Please design the end piece for the support legs of our driverless pallet stacker. Each leg is a solid steel bar, 120.65 mm wide and 50.8 mm high, with its underside 20 mm above the floor. It ends 130 mm behind the load roller's axis. Your piece carries on from that end face and leads the leg into a pallet's opening.

A fork comes down over it. The fork's deck stops 78 mm above the floor, the near side of a lead tube runs 63 mm from the leg's centreline, and the fork starts to narrow 415 mm beyond the leg's end face. The truck backs onto 5 % ramps, and nothing may scrape when the roller stands at the ramp's foot. The piece carries no load apart from knocks against pallets and the floor. We need 120 a year.

The ramp sets the shape. The piece is 388 mm long, so its tip lies 518 mm behind the roller, where a 5 % ramp has risen 26 mm. A straight underside at 20 mm would scrape. I let it rise by 15 mm over the last 380 mm, which puts the tip 35 mm above the floor and leaves 9 mm.

The length stays 27 mm short of where the fork narrows. Width and height continue the leg's section, so the joint can be welded and ground flush, and the lead tube keeps its 2.7 mm. Grinding would take most of a weld on square edges away again, so the end at the joint has a bevel of 6 mm at 45 degrees along all four edges, which the weld fills. The underside is flat for only the last 8 mm before the joint, and 2 mm of that stay beside the weld for the grinder to follow.

It is S355, which welds well to a steel leg, and is sawn from flat bar of the full section. A face mill ramps the taper, and a 45-degree cutter bevels the end. The two front corners have a 25 mm radius, to slide off a pallet block instead of catching it, and the edges are broken by 0.4 mm.

The part in FreeCAD (millimetres):

```python
"""Leg nose. x runs from its tip to the leg's end face at 388, and z up from the leg's underside, 20 mm above the floor.
Its underside rises, so that it glides into a pallet. It carries no load; the bevel of its seam is filled and ground flush."""

import math

import FreeCAD as App
import Part
from FreeCAD import Vector

EDGE_BREAK = 0.4  # at 45 degrees, on the cut edges that a hand meets
SEAM = 2
LEG_W = 120.65
LEG_H = 50.8
LEG_NOSE_L = 388
LEG_NOSE_R = 25
TAPER_L, TAPER_H = 380, 15
BEVEL = 6  # at 45 degrees, for the weld to the leg; it ends short of the taper


def prism(corners, way):
    """A solid from the face through the corners, extruded along way."""
    return Part.Face(Part.makePolygon(corners + corners[:1])).extrude(way)


side = LEG_W / 2
r = LEG_NOSE_R
mid = r * (1 - math.sqrt(0.5))  # from the sides to the middle of a rounded corner

outline = Part.Wire([
    Part.LineSegment(Vector(r, -side, 0), Vector(LEG_NOSE_L, -side, 0)).toShape(),
    Part.LineSegment(Vector(LEG_NOSE_L, -side, 0), Vector(LEG_NOSE_L, side, 0)).toShape(),
    Part.LineSegment(Vector(LEG_NOSE_L, side, 0), Vector(r, side, 0)).toShape(),
    Part.Arc(Vector(r, side, 0), Vector(mid, side - mid, 0), Vector(0, side - r, 0)).toShape(),
    Part.LineSegment(Vector(0, side - r, 0), Vector(0, -side + r, 0)).toShape(),
    Part.Arc(Vector(0, -side + r, 0), Vector(mid, -side + mid, 0), Vector(r, -side, 0)).toShape(),
])
nose = Part.Face(outline).extrude(Vector(0, 0, LEG_H))
nose = nose.cut(prism(
    [Vector(0, -LEG_W, 0), Vector(TAPER_L, -LEG_W, 0), Vector(0, -LEG_W, TAPER_H)],
    Vector(0, 2 * LEG_W, 0),
))

# The edges round the top and the underside, without the upright ones, the taper's crease and the end face
edges = [
    e for e in nose.Edges
    if e.BoundBox.ZLength < LEG_H / 2
    and abs(e.CenterOfMass.x - TAPER_L) > 0.01
    and e.CenterOfMass.x < LEG_NOSE_L - SEAM
]
nose = nose.makeChamfer(EDGE_BREAK, edges)

# The weld's bevel: below and above, then on both sides
for z, inward in ((0, BEVEL), (LEG_H, -BEVEL)):
    nose = nose.cut(prism(
        [Vector(LEG_NOSE_L - BEVEL, -side, z), Vector(LEG_NOSE_L, -side, z), Vector(LEG_NOSE_L, -side, z + inward)],
        Vector(0, LEG_W, 0),
    ))
for y, inward in ((-side, BEVEL), (side, -BEVEL)):
    nose = nose.cut(prism(
        [Vector(LEG_NOSE_L - BEVEL, y, 0), Vector(LEG_NOSE_L, y, 0), Vector(LEG_NOSE_L, y + inward, 0)],
        Vector(0, 0, LEG_H),
    ))

result = nose
Part.show(result)
```
